Two of these, face to face and 25 mm apart, guide the linkage of a pipe clamp. Sizes are from the pipe's axis, x sideways and y up, symmetrical about x = 0.

- Rollers 13 mm across and 5 wide, one each side, start 0.45 mm below the inner face. Their centres must follow (38, 128.2), (43, 131.0), (48, 135.8), (56, 148), (56.5, 149.0), which keeps any pipe centred.
- A saddle block 22 mm wide slides in y on the middle line. It enters the plate by 1.8 mm, from y = 144 upward, with about 0.06 of side play.
- End blocks: M6 screws at (±136, 112) and (±136, 166), 5 mm dowels at (±136, 176).
- Gear case behind one plate: 5 mm dowels at (±60, 200). Nothing may rub on it.
- Room: the pipe, 120 to 231 mm across, lies below the plates, and a motor housing 60 mm wide stands above them on the middle line, from y = 243 up. Both must stay clear.
- Load: about 200 N a roller.
- Site use, -10 to 60 °C.
- 200 a year.

What matters here is where the slots lie relative to the groove and the dowels. I start from a laser-cut 6061 blank and mill outline, slots, groove and dowel holes in one holding, so no second set-up can shift them.

The slots are 13.1 mm wide, so a roller bears on one side and turns freely. Each is two arcs through the given points. The rollers reach 5.45 mm into the plate, so 6 mm of thickness keeps them off the case.

The saddle's groove is 22.06 wide and 2 deep, which leaves 0.2 mm under the saddle. It starts at y = 140 and runs out at the top edge, so the block is never trapped.

The outline spans 292 mm, with ears down to y = 104 for the lower screws. Above y = 184 it tapers, since only the saddle and the case dowels need metal there. Dowel holes are 5.03, for a slip fit, and the plate is anodised.

The part in FreeCAD (millimetres):

```python
"""Clamp plate. Its grooved face lies toward the linkage."""

import FreeCAD as App
import Part
from FreeCAD import Vector
from math import acos, atan2, cos, degrees, dist, radians, sin, sqrt, tan

SIDES = (1, -1)  # right, left


def polar(radius, angle):
    """A place at an angle clockwise from +y."""
    return (radius * sin(radians(angle)), radius * cos(radians(angle)))


def meet(p, a, q, b):
    """The place a from p and b from q, on the left of the line from p to q."""
    d = dist(p, q)
    turn = atan2(q[1] - p[1], q[0] - p[0]) + acos((a * a + d * d - b * b) / (2 * a * d))
    return (p[0] + a * cos(turn), p[1] + a * sin(turn))


def both(*points):
    """The points and their mirror images on the left."""
    return [(side * p[0], *p[1:]) for side in SIDES for p in points]


def around(half):
    return (-half, half)


CLEAR = {2.5: 2.9, 3: 3.4, 4: 4.5, 5: 5.5, 6: 6.6}
LEAD = 0.4  # lead-in of seats and shafts
B686 = (6, 13, 5)
PLATE_T = 6
PLATE_X, PLATE_LOW, PLATE_EAR, PLATE_KNEE, PLATE_TOP, PLATE_TOP_X = 146, 118, 104, 184, 240, 60
SCREW_Y, PIVOT_X, PIVOT_RANGE = 148, 56, (38, 56.5)  # for pipe of 120 to 231
PIPE_SINKS = {PIVOT_RANGE[0]: 0.5, 43: 0.75, 48: 1.1, PIVOT_X: 2, PIVOT_RANGE[1]: 2.05}
LINK = 45
TOGGLE_Y = 203
TOGGLE_PAST = -3
PIVOT = (PIVOT_X, SCREW_Y)
ARM_TOP = (LINK * cos(radians(TOGGLE_PAST)), TOGGLE_Y)
CAM_PLAY = 0.1
END_BLOCK_W = 20
BLOCK_PLAY = 0.06
SADDLE_W = 22
SADDLE_Y = (164, 241)
SADDLE_GROOVE = 2
END_BLOCK_X = PLATE_X - END_BLOCK_W / 2
CLAMP_SCREWS, END_DOWELS = both((END_BLOCK_X, 112), (END_BLOCK_X, 166)), both((END_BLOCK_X, 176))
CLAMP_DOWELS = both((60, 200))
PIPE_SET, JAW_TILT = 228, 12  # the pipe that the jaws are set for, and the slope of a vee's middle line
JAW_VEE = 129


def holes(shape, points, d):
    for x, y in points:
        shape = shape.cut(Part.makeCylinder(d / 2, PLATE_T, Vector(x, y, 0)))
    return shape


def chamfered(shape, points, d, mouth):
    depth = (mouth - d) / 2
    for x, y in points:
        shape = shape.cut(Part.makeCone(d / 2, mouth / 2, depth, Vector(x, y, PLATE_T - depth)))
    return shape


def seats(shape, points, d):
    """Reamed or bored holes with a lead-in."""
    return chamfered(holes(shape, points, d), points, d, d + 2 * LEAD)


def outline(corners):
    """A face through rounded corners (x, y, radius)."""
    points = [Vector(x, y, 0) for x, y, r in corners]
    arcs = []
    for k, p in enumerate(points):
        r = corners[k][2]
        back = (points[k - 1] - p).normalize()
        on = (points[(k + 1) % len(points)] - p).normalize()
        half = back.getAngle(on) / 2
        reach = r / tan(half)
        middle = p + (back + on).normalize() * (r / sin(half) - r)
        arcs.append((p + back * reach, middle, p + on * reach))
    edges = []
    for k, arc in enumerate(arcs):
        edges.append(Part.LineSegment(arcs[k - 1][2], arc[0]).toShape())
        edges.append(Part.Arc(*arc).toShape())
    return Part.Face(Part.Wire(edges))


def slot(places, width):
    """A face with round ends, along the arc through three places."""
    points = [Vector(x, y, 0) for x, y in places]
    centre = Part.Arc(*points).toShape().Curve.Center
    out = [(p - centre).normalize() * (width / 2) for p in points]
    a = [p + o for p, o in zip(points, out)]
    b = [p - o for p, o in zip(points, out)]

    def tip(k):
        way = out[k].cross(Vector(0, 0, 1))
        if way.dot(points[k] - points[1]) < 0:
            way = way * -1
        return points[k] + way

    arcs = [(a[0], a[1], a[2]), (a[2], tip(2), b[2]), (b[2], b[1], b[0]), (b[0], tip(0), a[0])]
    return Part.Face(Part.Wire([Part.Arc(*arc).toShape() for arc in arcs]))


def box(x, y, r):
    """The corners of a rectangle that spans x and y."""
    return [(a, b, r) for a, b in ((x[0], y[0]), (x[1], y[0]), (x[1], y[1]), (x[0], y[1]))]


def prism(face, span):
    """The face, extruded over span along z."""
    return face.translated(Vector(0, 0, span[0])).extrude(Vector(0, 0, span[1] - span[0]))


VEE_AT = polar(PIPE_SET / 2 / sin(radians(JAW_VEE / 2)), 90 - JAW_TILT)  # the root of the vee, from the pipe's axis
JAW_AT = (VEE_AT[0], VEE_AT[1] + PIPE_SINKS[PIVOT_X])


def toggle(slope):
    """With the links at this slope: the height of their common pin, and the lever's angle on its arm."""
    x = LINK * cos(radians(slope))
    y = SCREW_Y + sqrt(dist(PIVOT, ARM_TOP) ** 2 - (x - PIVOT_X) ** 2)
    swing = degrees(atan2(y - SCREW_Y, x - PIVOT_X) - atan2(TOGGLE_Y - SCREW_Y, ARM_TOP[0] - PIVOT_X))
    return y + LINK * sin(radians(slope)), slope - TOGGLE_PAST + swing


SHUT_Y = toggle(TOGGLE_PAST)[0]


def pipe_height(x):
    """With the toggle shut and the pivots at x: where the vees would hold the pipe's axis if the pivots kept their height."""
    top = meet((0, SHUT_Y), LINK, (x, SCREW_Y), dist(PIVOT, ARM_TOP))
    swing = degrees(atan2(top[1] - SCREW_Y, top[0] - x) - atan2(TOGGLE_Y - SCREW_Y, ARM_TOP[0] - PIVOT_X))
    arm = App.Placement(Vector(x, SCREW_Y, 0), App.Rotation(Vector(0, 0, 1), swing))
    root = arm.multVec(Vector(JAW_AT[0] - PIVOT_X, JAW_AT[1] - SCREW_Y, 0))
    return root.y - root.x * tan(radians(JAW_TILT + swing))


CAM = [(x, SCREW_Y - pipe_height(x) + sinks) for x, sinks in PIPE_SINKS.items()]
LIFT = [round(CAM[k][1] - SCREW_Y, 2) for k in (0, -1)]

ear = PLATE_X - END_BLOCK_W
right = [(ear - 16, PLATE_LOW, 8), (ear, PLATE_EAR, 3), (PLATE_X, PLATE_EAR, 3), (PLATE_X, PLATE_KNEE, 6), (PLATE_TOP_X, PLATE_TOP, 6)]
plate = prism(outline(right + [(-x, y, r) for x, y, r in reversed(right)]), (0, PLATE_T))
for side in SIDES:
    for places in (CAM[:3], CAM[2:]):
        plate = plate.cut(prism(slot([(side * x, y) for x, y in places], B686[1] + CAM_PLAY), (0, PLATE_T)))
groove = box(around((SADDLE_W + BLOCK_PLAY) / 2), (SADDLE_Y[0] + LIFT[0] - 4, PLATE_TOP + 10), 3.5)
plate = plate.cut(prism(outline(groove), (PLATE_T - SADDLE_GROOVE, PLATE_T)))
plate = holes(plate, CLAMP_SCREWS, CLEAR[6])
plate = seats(plate, END_DOWELS + CLAMP_DOWELS, 5.03)

result = plate
Part.show(result)
```
